This gear passes drive from a robot's middle wheel to an end wheel, so that both turn the same way. We need 40,000 a year.

Measure from the inner wall's face. The outer wall's face is at 13.3 mm. A fixed nylon pin, 2.9 mm in diameter, spans the two, and the gear turns on it at about 230 rpm, greased.

The driving gear has 44 teeth, module 0.5, 20 degrees, profile shift -0.2, with its axis 15.4 mm away and its teeth from 2.9 to 6.5 mm. On the opposite side is the driven gear. Its axle is splayed by 15 degrees, but its teeth are coned to suit a straight partner. They are 3.2 mm wide and lie within 4.4 to 8.0 mm, with their pitch line 4.5 mm from the pin's axis.

If the end wheel is held, each mesh carries 17 N. The walls are plain ABS and must not be scratched.

The centre distance fixes the teeth: 15.4 mm at module 0.5 with a shift of -0.2 on the partner leaves 18 teeth and no shift. The pitch radius is then 4.5 mm, as the driven gear needs.

I mould it in acetal, which runs well on a nylon pin. The straight teeth run from 2.9 to 10.6 mm, so they cover both partners although these sit at different depths. At 17 N over the narrower mesh, the root sees 17 / (3.2 x 0.5 x 0.31) = 34 MPa, about half of what acetal bears briefly.

The bore is 3.0 mm, for 0.1 mm of greased play. Hubs on both sides bring the length to 12.9 mm, so the two walls keep the gear in place with 0.2 mm at each end and no clips are needed. The gate is on the inner hub. A thrust collar stands 0.5 mm above it, so the gate mark never touches the wall.

The part in CadQuery (millimetres):

```python
"""Idler. Runs on its pin; the two walls set its end float.
z points outward from the robot's middle plane; the inner wall's face is at z = 19.7."""

from math import acos, cos, pi, radians, sin, sqrt, tan
import cadquery as cq

DRAFT = 0.6
SLOPE = tan(radians(DRAFT))
LEAD_IN = 0.3
BLEND = 0.5  # at the root of hubs and posts
THRUST_RISE = 0.5  # a gear runs on a collar that stands this far above the face with its gate marks
THRUST_D = (3.6, 4.6)  # the collar's face, on a 2 mm pin and on a thicker one
MODULE = 0.5
PRESSURE = radians(20)
BACKLASH = 0.1
DEDENDUM = 1.3  # modules; the root is one arc of about R0.3
IDLER_TEETH = 18
GEAR_HUB_D = 6.0
MIDDLE_GEAR_TO = 32.8
IDLER_FROM = 19.9
IDLER_FACE = (22.6, 30.3)
IDLER_TO = MIDDLE_GEAR_TO
IDLER_HUB_D = 7.4
IDLER_RUN_D = 3.0


def toothed(teeth, shift, start, stop):
    """Involute spur gear with round roots and one tooth on +x."""
    pitch_r = MODULE * teeth / 2
    base_r = pitch_r * cos(PRESSURE)
    root_r, tip_r = pitch_r + MODULE * (shift - DEDENDUM), pitch_r + MODULE * (shift + 1)
    foot_r = max(base_r, root_r + 0.22)

    def half(r):
        flank = acos(min(base_r / r, 1))
        return (pi / 2 + 2 * shift * tan(PRESSURE) - BACKLASH / 2 / MODULE) / teeth + tan(PRESSURE) - PRESSURE - tan(flank) + flank

    def point(r, angle):
        return r * cos(angle), r * sin(angle)

    flank = [(r, half(r)) for r in (foot_r, (foot_r + tip_r) / 2, tip_r)]
    step = 2 * pi / teeth
    outline = cq.Workplane("XY", origin=(0, 0, start)).moveTo(*point(foot_r, -half(foot_r)))
    for k in range(teeth):
        rising = [point(r, k * step - a) for r, a in flank]
        falling = [point(r, k * step + a) for r, a in reversed(flank)]
        outline = (
            outline.threePointArc(rising[1], rising[2])
            .lineTo(*falling[0])
            .threePointArc(falling[1], falling[2])
            .threePointArc(point(root_r, (k + 0.5) * step), point(foot_r, (k + 1) * step - half(foot_r)))
        )
    return outline.close().extrude(stop - start)


def turned(profile):
    """Solid of revolution about the z axis from a closed profile in x and z."""
    return profile.close().revolve(360, (0, 0, 0), (0, 1, 0))


# Drafted hub with a bevelled thrust collar on its end
collar_root = IDLER_FROM + THRUST_RISE
inner_hub = turned(
    cq.Workplane("XZ").polyline([
        (0, IDLER_FACE[0]),
        (IDLER_HUB_D / 2, IDLER_FACE[0]),
        (IDLER_HUB_D / 2 - (IDLER_FACE[0] - collar_root) * SLOPE, collar_root),
        (THRUST_D[1] / 2 + LEAD_IN, collar_root),
        (THRUST_D[1] / 2, IDLER_FROM),
        (0, IDLER_FROM),
    ])
)

# Drafted hub that blends into the face that it stands on
hub_r, root = GEAR_HUB_D / 2, IDLER_FACE[1]
outer_hub = turned(
    cq.Workplane("XZ")
    .moveTo(0, root)
    .lineTo(hub_r + BLEND, root)
    .threePointArc(
        (hub_r + BLEND * (1 - sqrt(0.5)), root + BLEND * (1 - sqrt(0.5))),
        (hub_r, root + BLEND),
    )
    .lineTo(hub_r - (IDLER_TO - root) * SLOPE, IDLER_TO)
    .lineTo(0, IDLER_TO)
)

# Bore with a lead-in at both ends
bore = turned(
    cq.Workplane("XZ").polyline([
        (0, IDLER_FROM),
        (IDLER_RUN_D / 2 + LEAD_IN, IDLER_FROM),
        (IDLER_RUN_D / 2, IDLER_FROM + LEAD_IN),
        (IDLER_RUN_D / 2, IDLER_TO - LEAD_IN),
        (IDLER_RUN_D / 2 + LEAD_IN, IDLER_TO),
        (0, IDLER_TO),
    ])
)

result = toothed(IDLER_TEETH, 0, *IDLER_FACE).union(inner_hub).union(outer_hub).cut(bore)
```
